- Guides a mower's sprung front bumper, which moves 24 mm rearward when it hits something and must also swing about 5° when struck at a corner.
- Datum: x rearward from the rear axle, y from the middle, z from the ground.
- Deck above: underside at z 191, four holes for 4.2 mm screws at x -535, y ±15 and ±54. Ahead of x -551 it is open, 130 mm wide.
- Bumper's two pins: 8 mm, along x, at y ±35, z 172; clips on them rest at x -520.
- Bumper's tongue: 90 wide, 2.4 thick, at z 196.5; its tip is at x -579 at rest.
- Two springs, 14 mm outside, push on the front face near x -565 with up to 65 N each. At full stroke two bumper ribs at y ±54 land there.
- 150 N against the bumper. Keep above z 150.
- Grass, grit, wet. 3,000 a year.

This is a guide box that also takes the stop, so I mould it in glass-filled PP: stiff, and indifferent to water. It is open below, so grit falls out, with 2.5 mm walls.

The pins need two supports, and the front and rear walls, 45 mm apart, give them. To let the bumper swing, the holes are sideways slots, 8.3 mm high: only 1.2 mm longer than that in front, which makes a pivot, and 9 mm longer at the rear. The rear wall is also the clips' stop.

At rest the tongue ends 14 mm ahead of the front wall and would hang free. A sleeve therefore reaches forward to x -582 and keeps hold of its last 3 mm, with about 1 mm of play above and below. To reach that height the box steps up to z 204 in the deck's opening.

Four 9 mm bosses under the deck take the screws, 15 mm deep. Springs and ribs press on the plain front wall, close to its sides and the pins.

The model, in build123d:

```python
"""Bumper mount."""

import math
from build123d import *

SIDES = (-1, 1)  # left, right


def oblong(x0, x1, y0, y1, r=0):
    return [(x0, y0, r), (x1, y0, r), (x1, y1, r), (x0, y1, r)]


def pairs(*spots):
    """Each (x, y, ...) on both sides."""
    return [(x, side * y, *rest) for x, y, *rest in spots for side in SIDES]


WALL, THIN = 3, 2.5
RIB_DRAFT = 0.6
ROOT = 0.75
PILOT = {2.2: 1.7, 2.9: 2.3, 3.5: 2.8, 4.2: 3.3}  # cored holes for thread-forming screws
DECK_TOP = 194
MOUNT_X, MOUNT_STEP, MOUNT_END, MOUNT_HALF, MOUNT_Z = -565, -551.5, -520, 64, (158, 204)
TONGUE_HALF = 45
TONGUE_Z = 196.5
SLEEVE_X = -582
GUIDE_PINS = pairs((172, 35))
PIN_D = 8
PIN_PLAY = (0.6, 4.5)
MOUNT_SCREWS = pairs((-535, 54), (-535, 15))


def rise(run, angle):
    return run * math.tan(math.radians(angle))


def outline(corners, inset=0):
    """The face within corners (u, v) or (u, v, radius), moved in by inset."""
    corners = [(*c, 0)[:3] for c in corners]
    if sum(a[0] * b[1] - b[0] * a[1] for a, b in zip(corners, corners[1:] + corners[:1])) < 0:
        corners.reverse()
    points, turns = [Vector(u, v) for u, v, _ in corners], []
    for k, here in enumerate(points):
        come, go = here - points[k - 1], points[(k + 1) % len(points)] - here
        a, b = come.normalized(), go.normalized()
        bend = math.atan2(a.cross(b).Z, a.dot(b))
        inward = Vector(-a.Y - b.Y, a.X + b.X).normalized()
        apex = here + inward * (inset / math.cos(bend / 2))
        if corners[k][2]:
            tangent, hand = math.tan(abs(bend) / 2), math.copysign(1, bend)
            r = max(min(corners[k][2], 0.48 * min(come.length, go.length) / tangent) - hand * inset, 0.5)
            turns.append([apex - a * r * tangent, apex + inward * hand * r * (1 / math.cos(bend / 2) - 1), apex + b * r * tangent])
        else:
            turns.append([apex])
    edges = []
    for k, turn in enumerate(turns):
        edges.append(Edge.make_line(turns[k - 1][-1], turn[0]))
        if len(turn) == 3:
            edges.append(Edge.make_three_point_arc(*turn))
    return Face(Wire(edges))


def prism(corners, z0, z1, inset=0, draft=0, on=Plane.XY):
    """The outline at z0, drawn up or down to z1 and leaning in by the draft on its way."""
    way = on.z_dir * math.copysign(1, z1 - z0)
    solid = Solid.extrude(on.offset(z0) * outline(corners, inset), way * abs(z1 - z0))
    if draft:
        walls = [f for f in solid.faces() if abs(f.normal_at().dot(way)) < 0.5]
        solid = solid.draft(walls, Plane(on.offset(z0).origin, z_dir=way), draft)
    return solid


def along(corners, x0, x1, inset=0, draft=0):
    """A front view (y, z), drawn from x0 to x1."""
    return prism(corners, x0, x1, inset, draft, Plane.YZ)


def block(x0, x1, y0, y1, z0, z1, draft=0, r=0):
    return prism(oblong(x0, x1, y0, y1, r), z0, z1, draft=draft)


def rod(d, a, b, draft=0):
    """Round, d across at a, and growing by the draft toward b."""
    run = Vector(b) - Vector(a)
    plane = Plane(a, z_dir=run)
    return Solid.make_cone(d / 2, d / 2 + rise(run.length, draft), run.length, plane) if draft else Solid.make_cylinder(d / 2, run.length, plane)


def post(d, spot, z0, z1, draft=0):
    return rod(d, (*spot[:2], z0), (*spot[:2], z1), draft)


def boss(screw, spot, tip, root):
    return post(round(2 * screw + 0.5), spot, tip, root, RIB_DRAFT)


def pilot(screw, spot, mouth, floor):
    return post(PILOT[screw], spot, mouth, floor, -RIB_DRAFT)


def cut(*tools):
    add(list(tools), mode=Mode.SUBTRACT)


def inside_corners(part, test=lambda middle: True):
    """The edges at which two faces meet in a sharp inside corner, and whose middle passes the test."""
    first, corners = {}, []
    for face in part.faces():
        for edge in face.edges():
            other = first.setdefault(edge, face)
            if other is not face and test(middle := edge @ 0.5) and face.normal_at(middle).cross(other.normal_at(middle)).dot(edge % 0.5) < -0.7:
                corners.append(edge)
    return corners


def mount_form(inset):
    foot = MOUNT_Z[0] - bool(inset)
    return block(MOUNT_X + inset, MOUNT_STEP - inset, -MOUNT_HALF + inset, MOUNT_HALF - inset, foot, MOUNT_Z[1] - inset, RIB_DRAFT, 3.5 - inset) + block(
        MOUNT_X + 4 + inset, MOUNT_END - inset, -MOUNT_HALF + 1 + inset, MOUNT_HALF - 1 - inset, foot, DECK_TOP - WALL - inset, RIB_DRAFT, 3.5 - inset)


def tongue_way():
    return along(oblong(-TONGUE_HALF - 1.5, TONGUE_HALF + 1.5, TONGUE_Z - 2.2, TONGUE_Z + 2.2), MOUNT_X + 5, SLEEVE_X - 1, draft=-RIB_DRAFT)


def pin_slots(wall):
    """In the mount's front (0) or rear (1) wall."""
    with BuildPart() as slots:
        with BuildSketch(Plane.YZ.offset((MOUNT_X - 1, MOUNT_END - 5)[wall])):
            with Locations(*[(y, z) for z, y in GUIDE_PINS]):
                SlotCenterToCenter(2 * PIN_PLAY[wall], PIN_D + 0.3)
        extrude(amount=6)
    return slots.solids()


top = DECK_TOP - WALL
with BuildPart() as mount:
    add(mount_form(0) - mount_form(THIN))
    add(along(oblong(-TONGUE_HALF - 4, TONGUE_HALF + 4, TONGUE_Z - 4.8, TONGUE_Z + 4.8, 1.5), MOUNT_X + 1.5, SLEEVE_X, draft=RIB_DRAFT))
    add([boss(4.2, s, top - 17, top - 1) for s in MOUNT_SCREWS])
    fillet(inside_corners(mount.part), ROOT)
    cut(tongue_way(), *pin_slots(0), *pin_slots(1), *[pilot(4.2, s, top, top - 15) for s in MOUNT_SCREWS])

result = mount.part
```
